A removable cover is wanted for the back of a prosthetic hand, over its cords and moving balance bar. It is the part people see, and it must come off by hand for service.

Datum: wrist axis, x to the fingers, y to the thumb, z up from the back of the hand.

- Shell sockets, tops at (31, -21, 22), (50, -21, 22), (33, 40, 19), (52, 40.5, 20). Each has a slot 8.8 mm wide and 4.3 mm deep, with an undercut on its outer side 1.2 mm down, and two pockets, 3.5 by 2.2 mm and 2.8 mm deep, 5.5 mm either side of its middle.
- A 6 mm screw head travels from x = 24 to 54 at y = 6, its top at z = 30.8, or at 31.1 when the pull of the cords lifts it in its track.
- The balance bar, 7 mm thick, turns on that screw by 48 degrees each way, its top at least 0.7 mm below the head's. From the screw it reaches 28.2 mm toward the thumb and 15.5 mm the other way. Between 12 and 20 mm from the screw the long arm thins to 4.4 mm, which drops its top by another 1.3 mm. When the screw is at the front end of its path, all fingers are straight and the bar stands square across the hand.
- Three cord guides, round tops of 6.4 mm radius, are centred at (69, 33, 21.5), (70, 8, 21.5) and (66, -16, 19.5).
- With the wrist fully back, a 26 mm dial reaches x = 30 near y = 2.

Keep below z = 38 for sleeves. Expect knocks, rain and -10 °C.

Two jobs are kept apart here: holding down and holding sideways. At each socket a springy hook, 7 mm wide and 1 mm thick, only keeps the cover down, with 0.7 mm of catch. Its barb has a 25 degree slope at the back, so a firm pull releases it. Stays beside it reach 2.5 mm into the pockets with 0.15 mm of play across the hand, and take the knocks.

I sinter it in PA12, standing on its wrist edge, so the hooks bend along the layers. The ribs and hooks then come with the skin in one piece.

The wall is 1.4 mm. Its outside stands at z = 33 over most of the screw's path and falls a little toward the fingers, which leaves 0.5 mm above the lifted head but only about 0.1 mm at the front end. Sintered parts scatter by more than that, so the head can rub there. Before the cover is made, the top of its skin must rise by 0.5 mm from the wrist edge to x = 72; that gives 0.6 mm at the front end, and the ribs then end at z = 34.6. The model below still has the lower skin. The edge toward the wrist is notched back to about x = 32 to clear the dial.

Nested, rippled ribs up to 1.1 mm high stiffen the thin skin and give it its look. They fade at both ends and stop short of a plain border.

The part in build123d (millimetres):

```python
"""Hand cover."""

import functools
import itertools
import math
from bisect import bisect
from build123d import *

GAP = 0.3  # between printed faces that move
LEAD_IN = 0.3
CLOSE_FIT = 0.15
COVER_WALL, RIB_H, RIB_W, RIB_ROOT, RIB_BORDER, RIB_STEP = 1.4, 1.1, 3.8, 0.7, 0.9, 2.5
HAND_COVER = [(8, -42, 49, -33, 33, 3.1), (28, -41, 51, -33, 33, 3.2), (45, -39, 53, -33, 33, 3.2), (60, -37, 55, -32.5, 32.5, 3.1), (72, -34, 56, -31, 31, 3), (80, -27, 55, -27, 27, 3), (87, -14, 51, -20, 20, 3), (92, -5, 45, -13, 13, 3)]
HAND_COVER_EYE = (48, 6, -30)
HAND_COVER_RIM = [(28, 15), (32, 2), (27, -10), (18, -20), (17, -31), (19, -39), (34, -37), (50, -35), (65, -34), (77, -27), (84, -14), (87, 4), (86, 28), (81, 48), (68, 53), (50, 49), (33, 46), (20, 41), (19, 28)]
RIB_WAVE_H, RIB_WAVE_L = 0.8, 28  # the loops are rippled across the hand
RIB_GUIDES = [
    ([(0, -49), (48, -46), (88, -46), (106, -15), (100, 20), (86, 46), (66, 70)], 9),
    ([(8, -38), (42, -36), (68, -33), (83, -14), (80, 9), (62, 31), (40, 58)], 4),
    ([(8, -26), (36, -28), (60, -27), (73, -13), (68, 4), (50, 23), (24, 52)], 5),
    ([(6, -9), (26, -13), (42, -15), (52, -9), (49, 1), (33, 15), (8, 38)], 5),
    ([(2, 4), (9, 2), (15, 1), (20, 3), (18, 8), (11, 13), (2, 19)], 0),
]
HAND_CLIPS = [(31, -21, 22), (50, -21, 22), (33, 40, 19), (52, 40.5, 20)]  # the tops of the sockets
CLIP_T, CLIP_W, CLIP_L, CLIP_BARB, CLIP_LIP, CLIP_SLOPE = 1, 7, 4, 0.85, 1.2, 25  # the barb's back slopes, so that a firm pull takes the cover off
STAY_W, STAY_T, STAY_SINK, STAY_GAP, SOCKET_WALL = 3.2, 1.6, 2.8, 1.2, 1.3  # the stays beside each hook


def polar(radius, angle):
    return radius * math.cos(math.radians(angle)), radius * math.sin(math.radians(angle))


def blend(rows, steps, count):
    """Rows at even steps, on smooth curves that pass through the given rows and don't overshoot them."""
    rates = [[(v - u) / h for u, v in zip(a, b)] for a, b, h in zip(rows, rows[1:], steps)]
    slopes = [rates[0], *([2 * p * q / (p + q) if p * q > 0 else 0 for p, q in zip(a, b)] for a, b in zip(rates, rates[1:])), rates[-1]]
    out = []
    for i in range(count):
        s, k = i * sum(steps) / (count - 1), 0
        while k < len(steps) - 1 and s > steps[k]:
            s, k = s - steps[k], k + 1
        t, h = s / steps[k], steps[k]
        out.append([(1 + 2 * t) * (1 - t) ** 2 * a + t * (1 - t) ** 2 * h * p + t * t * (3 - 2 * t) * b + t * t * (t - 1) * h * q
                    for a, b, p, q in zip(rows[k], rows[k + 1], slopes[k], slopes[k + 1])])
    return out


def even(rows, count):
    return blend(rows, [math.hypot(b[0] - a[0], max(abs(v - u) for u, v in zip(a[1:5], b[1:5]))) for a, b in zip(rows, rows[1:])], count)


def hoop(points):
    return Edge.make_spline(list(points), periodic=True, parameters=list(range(len(points) + 1)))


def on_oval(row, angle, out=0.0):
    """A point of the section (x, y0, y1, z0, z1, fullness); the angle runs from +Y over +Z."""
    x, y0, y1, z0, z1, full = row
    c, s = polar(1, angle)
    r = (abs(c) ** full + abs(s) ** full) ** (-1 / full)
    return Vector(x, (y0 + y1) / 2 + ((y1 - y0) / 2 + out) * r * c, (z0 + z1) / 2 + ((z1 - z0) / 2 + out) * r * s)


def body(rows, depth=0.0, count=14):
    """A smooth solid along X through the sections, or the room that lies depth under its skin."""
    rows, sections = even(rows, count), []
    for k, row in enumerate(rows):
        a, b = rows[max(k - 1, 0)], rows[min(k + 1, count - 1)]
        sunk = [row[i] + depth * math.hypot(1, (b[i] - a[i]) / (b[0] - a[0])) * (1 if i % 2 else -1) for i in range(1, 5)]
        sections.append(Wire([hoop([on_oval((row[0], *sunk, row[5]), 270 + 22.5 * i) for i in range(16)])]))
    return Solid.make_loft(sections)


def clip_places(clips):
    """The barbs point outward."""
    return [Pos(x, y, z) * Rot(0, 0, math.copysign(90, y)) for x, y, z in clips]


STAY_PITCH = CLIP_W + STAY_T + 2 * STAY_GAP


def clip(height):
    """A springy hook, which only holds the cover down, between two stays, which stand in pockets and take every push from the side."""
    half, slope = CLIP_T / 2, math.tan(math.radians(CLIP_SLOPE))
    root = -CLIP_LIP + CLOSE_FIT * slope - 0.1
    catch = root - CLIP_BARB * slope
    with BuildPart() as hook:
        with BuildSketch():
            with GridLocations(0, STAY_PITCH, 1, 2):
                Rectangle(STAY_W, STAY_T)
        extrude(amount=GAP - STAY_SINK)
        chamfer(hook.edges().group_by(Axis.Z)[0], LEAD_IN)
        with BuildSketch():  # their shoulders rest on the socket
            with GridLocations(0, STAY_PITCH + SOCKET_WALL, 1, 2):
                Rectangle(STAY_W + 2 * SOCKET_WALL, STAY_T + SOCKET_WALL)
        extrude(amount=height)
        with BuildSketch(Plane.XZ):
            Polygon((-half, height), (-half, -CLIP_L), (half, -CLIP_L), (half + CLIP_BARB, catch - 0.4), (half + CLIP_BARB, catch), (half, root), (half, height), align=None)
        extrude(amount=CLIP_W / 2, both=True)
    return hook.part


@functools.cache
def fine_rows(rows):
    return sorted(even(rows, 120))


def section_at(rows, x):
    rows = fine_rows(tuple(rows))
    k = bisect(rows, [x])
    return [u + (v - u) * (x - rows[k - 1][0]) / (rows[k][0] - rows[k - 1][0]) for u, v in zip(rows[k - 1], rows[k])]


def on_skin(rows, x, angle):
    return on_oval(section_at(rows, x), angle)


def angle_over(rows, x, y):
    """The angle at which the top of a body lies over (x, y)."""
    _, y0, y1, _, _, full = section_at(rows, x)
    c = (2 * y - y0 - y1) / (y1 - y0)
    return math.degrees(math.atan2((1 - abs(c) ** full) ** (1 / full), c))


def seen_from(eye, point, z):
    eye = Vector(eye)
    return eye + (Vector(point) - eye) * (z - eye.Z) / (Vector(point).Z - eye.Z)


def rim_cone(eye, rim):
    """Trims a cover along its rim, nearly square to its skin."""
    return Solid.make_loft([Wire([hoop([seen_from(eye, point, z) for point in rim])]) for z in (0, 60)], ruled=True)


def rib(rows, stations):
    """A round rib through stations (x, angle, half width) on the skin, rooted in the wall; it is low at both ends."""
    points, sections = [on_skin(rows, x, angle) for x, angle, _ in stations], []
    for k, (point, (x, angle, half)) in enumerate(zip(points, stations)):
        up = (on_skin(rows, x + 0.2, angle) - point).cross(point - on_skin(rows, x, angle + 0.2)).normalized()
        across = up.cross(points[min(k + 1, len(points) - 1)] - points[max(k - 1, 0)]).normalized()
        high = min(RIB_H, 0.8 * half) if 0 < k < len(points) - 1 else 0.35
        left, right = (point - up * RIB_ROOT + across * half * way for way in (-1, 1))
        crest = up * (high + RIB_ROOT) * 4 / 3
        sections.append(Wire([Edge.make_bezier(left, left + crest + across * 0.3 * half, right + crest - across * 0.3 * half, right), Edge.make_line(right, left)]))
    return Solid.make_loft(sections)


def inside_rim(eye, rim):
    """Tells whether a rib of this half width, at a point of the skin, lies inside the plain border along the rim."""
    level = max(point[2] for point in map(tuple, rim))
    edge = hoop([seen_from(eye, point, level) for point in rim])
    marks = [(tuple(edge @ (k / 200)), edge % (k / 200)) for k in range(200)]

    def inside(point, half):
        seen = seen_from(eye, point, level)
        place = tuple(seen)
        mark, way = min(marks, key=lambda m: math.dist(m[0], place))
        return way.cross(seen - Vector(mark)).Z * (point.Z - eye[2]) / (level - eye[2]) > RIB_BORDER + 0.6 * half

    return inside


def runs(rows, line, inside):
    """The stretches of a line of stations that lie inside the border, each with its stations evenly spaced."""
    for keep, group in itertools.groupby(line, lambda station: bool(station) and inside(on_skin(rows, *station[:2]), station[2])):
        stretch = list(group)
        if keep and len(stretch) > 2:
            steps = [(on_skin(rows, *a[:2]) - on_skin(rows, *b[:2])).length for a, b in zip(stretch, stretch[1:])]
            if sum(steps) > 2 * RIB_STEP:
                yield blend(stretch, steps, max(round(sum(steps) / RIB_STEP), 3) + 1)


def hand_cover_rim():
    return [on_skin(HAND_COVER, x, angle_over(HAND_COVER, x, y)) for x, y in HAND_COVER_RIM]


def hand_cover_ribs():
    guides = [[a + (Vector(b) - a) * k / count for a, b in zip(map(Vector, near), far)] for (near, count), (far, _) in zip(RIB_GUIDES, RIB_GUIDES[1:]) for k in range(count)]
    curves = [Edge.make_spline(guide) for guide in guides]
    plans = [[(point.X + RIB_WAVE_H * math.sin(math.tau * point.Y / RIB_WAVE_L), point.Y) for point in curve.positions([k / steps for k in range(steps + 1)])] for curve in curves for steps in [round(2 * curve.length)]]
    over = lambda x, y: HAND_COVER[0][0] + 1 < x < HAND_COVER[-1][0] - 1 and section_at(HAND_COVER, x)[1] < y < section_at(HAND_COVER, x)[2]
    inside, ribs = inside_rim(HAND_COVER_EYE, hand_cover_rim()), []
    lines = [[over(x, y) and (x, angle_over(HAND_COVER, x, y)) for x, y in plan] for plan in plans]
    skins = [[station and tuple(on_skin(HAND_COVER, *station)) for station in line] for line in lines]
    for k, skin in enumerate(skins):
        beside = [point for other in skins[max(k - 1, 0):k + 2] if other is not skin for point in other if point]
        line = [station and (*station, min(0.42 * min(math.dist(place, point) for point in beside), RIB_W / 2)) for station, place in zip(lines[k], skin)]
        ribs += [rib(HAND_COVER, stations) for stations in runs(HAND_COVER, line, inside)]
    return ribs


rows = HAND_COVER
eye = HAND_COVER_EYE
rim = hand_cover_rim()
ribs = hand_cover_ribs()
clips = clip_places(HAND_CLIPS)

with BuildPart() as cover:
    add(body(rows, count=20))
    add(body(rows, COVER_WALL, count=20), mode=Mode.SUBTRACT)
    add(rim_cone(eye, rim), mode=Mode.INTERSECT)
    with BuildPart():
        add([place * clip(16) for place in clips])
        add(body(rows, COVER_WALL - 0.6, count=20), mode=Mode.INTERSECT)
    add(ribs)

result = cover.part
```
